- Needed: two a year, a pair for one robot.
- The pair rocks on a low axle and carries the front of the head's tilting linkage.
- Datum: the low axle. The upper pin is parallel to it, 70 mm away. The linkage's coupler turns on that pin beside the upright, 4.2 mm from the middle of one plate to the middle of the other.
- Axle and pin both turn in bushes in the neighbouring parts, so they must be held fast in this one. Each ends in a 5.97 mm spigot, 2.7 mm long, behind a shoulder, with an M4 thread for a button-head screw 7.6 mm across.
- Load: allow 80 N along the line of the pins, about the tilt servo's whole stall force at its crank's pin.
- Indoors.

Since the pins do not turn in it, the upright needs no bushes: just two reamed 6 mm holes that fit the spigots. The M4 screws then clamp it against the shoulders. Plate of 3 mm is slightly thicker than the 2.7 mm spigot, which is what lets the screw grip the plate.

The bar is 13 mm wide, with eyes of 16 mm that leave 5 mm round each hole and a full seat for the screw's head. It is bowed by 3 mm. At 80 N that bow adds 240 N mm of bending in the plate's plane, and the coupler, 4.2 mm to one side, adds 336 N mm across its thickness. The total is about 22 MPa, less than a tenth of the alloy's yield strength, so stiffness and handling decide the section, not strength.

It is laser-cut 6061-T6. Reaming both holes in one jig keeps the 70 mm alike in the pair, which stops the head from twisting.

CAD program (build123d, mm):

```python
"""Neck upright."""

from build123d import *

PLATE = 3.04
SPIGOT = 6
ARM_WIDE = 13
UPRIGHT = 70
UPRIGHT_BOW = 3


def holes(d, spots):
    with BuildSketch() as round_holes:
        with Locations(*spots):
            Circle(d / 2)
    return round_holes.sketch


def bowed_bar(length, bow, wide, eye, blend):
    """A bar along x with an eye at each end, bowed toward -y, or toward +y if bow is negative, as here."""
    with BuildSketch() as bar:
        SlotArc(Edge.make_three_point_arc((0, 0), (length / 2, -bow), (length, 0)), wide)
        with Locations((0, 0), (length, 0)):
            Circle(eye)
        fillet([v for v in bar.vertices() if 0.01 < v.X < length - 0.01 and abs(v.Y) > 0.01], blend)
    return bar.sketch


with BuildPart() as upright:
    with BuildSketch():
        add(bowed_bar(UPRIGHT, -UPRIGHT_BOW, ARM_WIDE, 8, 10))
        add(holes(SPIGOT, [(0, 0), (UPRIGHT, 0)]), mode=Mode.SUBTRACT)
    extrude(amount=PLATE)

result = upright.part
```
